A research quadcopter carries six electronic units, 200 g in all, on this deck, held between M3 spacers at (-288 and -246, ±16), (-203, ±27), (-74 and 20, ±50) and (152, ±38), in mm from amidships with x aft. The flight controller, 68 x 44, is stuck down square at (-30, 0); a warm-running computer, 90 x 50, lies at (-146, 12), a power module, 44 x 26, at (91, 0), a video unit, 62 x 26, at (72, 30) and two small radios at (-147 and -114, -33), while a 38 mm wide radio from below rises past the tail from x = 171. SMA sockets stand at (-248, 0) and (169, -33), camera screws at x = -277 and -264, grommets for 8 and 16 mm holes at -222 and -77, a 32 x 28 lead window at 33, and a lead is tied near the port edge at x = 10; 60 a year.

The units are light, so position matters more than strength. A 2 mm phenolic sheet, routed in one set-up, puts every hole in place at once and can change with the next batch of electronics.

The deck is 114 mm wide amidships, where the spacers stand at ±50, and runs forward as a tongue some 42 mm wide for the camera and the front socket. At the tail I cut a notch 46 mm wide from x = 166, which leaves the rising radio 4 mm at each side and 5 mm in front.

Two 3.2 mm holes at (-54, 23.6) and (-6, 23.6) take loose pins. Their edges touch the line y = 22, the side of the flight controller, so it is stuck down square and the pins come out again. A 64 x 26 mm window lies under the computer for air, and three more save mass, beside the one for the leads. SMA holes are 6.5 mm, and a 9 x 3 mm slot takes the lead's tie.

CAD program (build123d, mm):

```python
"""Avionics deck."""

from build123d import *

SIDES = (-1, 1)
M3_CLEAR = 3.2
SMA_HOLE = 6.5
PLATE_T = 2
COLUMNS = [(x, s * y) for x, y in ((-203, 27), (-74, 50), (20, 50), (152, 38)) for s in SIDES]
AVIONICS_OUTLINE = [(-298, 21, 6), (-235, 22, 20), (-170, 48, 15), (-90, 57, 20), (35, 57, 15), (60, 46, 15), (178, 45, 8), (178, 23, 3), (166, 23, 3)]
WINDOW_R = 4
AVIONICS_WINDOWS = [(-146, 12, 64, 26), (-30, 0, 40, 18), (76, -31, 36, 14), (146, 0, 22, 36)]
LEAD_GROMMET, SUPPLY_GROMMET = (8, 5, 12, 1.8), (16, 12, 20, 2)  # hole, bore, flange diameter and thickness
LEAD_HOLE, SUPPLY_D = LEAD_GROMMET[0], SUPPLY_GROMMET[0]
SUPPLY_HOLE = (-77, 0)
AERIAL_HOLES = [(-230, 0), (-222, 0)]
MAIN_WINDOW = (32, 28)
MAIN_WINDOWS_X = (17, 33)
TIE_SLOT = (6, 3)
CONTROLLER_X = -30
CONTROLLER = (68, 44, 15)
SQUARING_HOLES = [(CONTROLLER_X + s * 24, (CONTROLLER[1] + M3_CLEAR) / 2) for s in SIDES]  # for two pins that square the controller while it is stuck down
FRONT_AERIAL_AT, REAR_AERIAL_AT = (-248, 0), (169, -33)
COAX_TIE_R = 3
COAX_TIE_Y = -54
AVIONICS_TIE_X = 10
BRACKET_SCREWS = (-277, -264)
DAMPERS = [(x, s * 16) for x in (-288, -246) for s in SIDES]  # above the rubber dampers of the deck below; a spacer at each joins that deck's nose tongue to this one, as a girder under the camera


def deck_face(outline, windows, holes):
    """A deck whose outline is mirrored about the keel, y = 0; its windows and its round holes {diameter: places} are cut only where listed."""
    corners = [(x, -y, r) for x, y, r in outline] + outline[::-1]
    with BuildSketch() as face:
        Polygon(*[c[:2] for c in corners], align=None)
        for x, y, r in corners:
            fillet(face.vertices().sort_by_distance((x, y, 0))[0], r)
        for x, y, length, width in windows:
            with Locations((x, y)):
                RectangleRounded(length, width, WINDOW_R, mode=Mode.SUBTRACT)
        for d, places in holes.items():
            with Locations(*places):
                Circle(d / 2, mode=Mode.SUBTRACT)
    return face.sketch


def coax_slots(places_x):
    with BuildSketch() as slots:
        with Locations(*[(x, COAX_TIE_Y + COAX_TIE_R + TIE_SLOT[1] / 2) for x in places_x]):
            SlotOverall(sum(TIE_SLOT), TIE_SLOT[1])
    return slots.sketch


holes = {M3_CLEAR: COLUMNS + DAMPERS + SQUARING_HOLES + [(x, 0) for x in BRACKET_SCREWS], SMA_HOLE: [FRONT_AERIAL_AT, REAR_AERIAL_AT],
         LEAD_HOLE: AERIAL_HOLES[1:], SUPPLY_D: [SUPPLY_HOLE]}
face = deck_face(AVIONICS_OUTLINE, [*AVIONICS_WINDOWS, (MAIN_WINDOWS_X[1], 0, *MAIN_WINDOW)], holes)
tie = coax_slots([AVIONICS_TIE_X])
with BuildPart() as deck:
    with BuildSketch():
        add(face)
        add(tie, mode=Mode.SUBTRACT)
    extrude(amount=PLATE_T)

result = deck.part
```
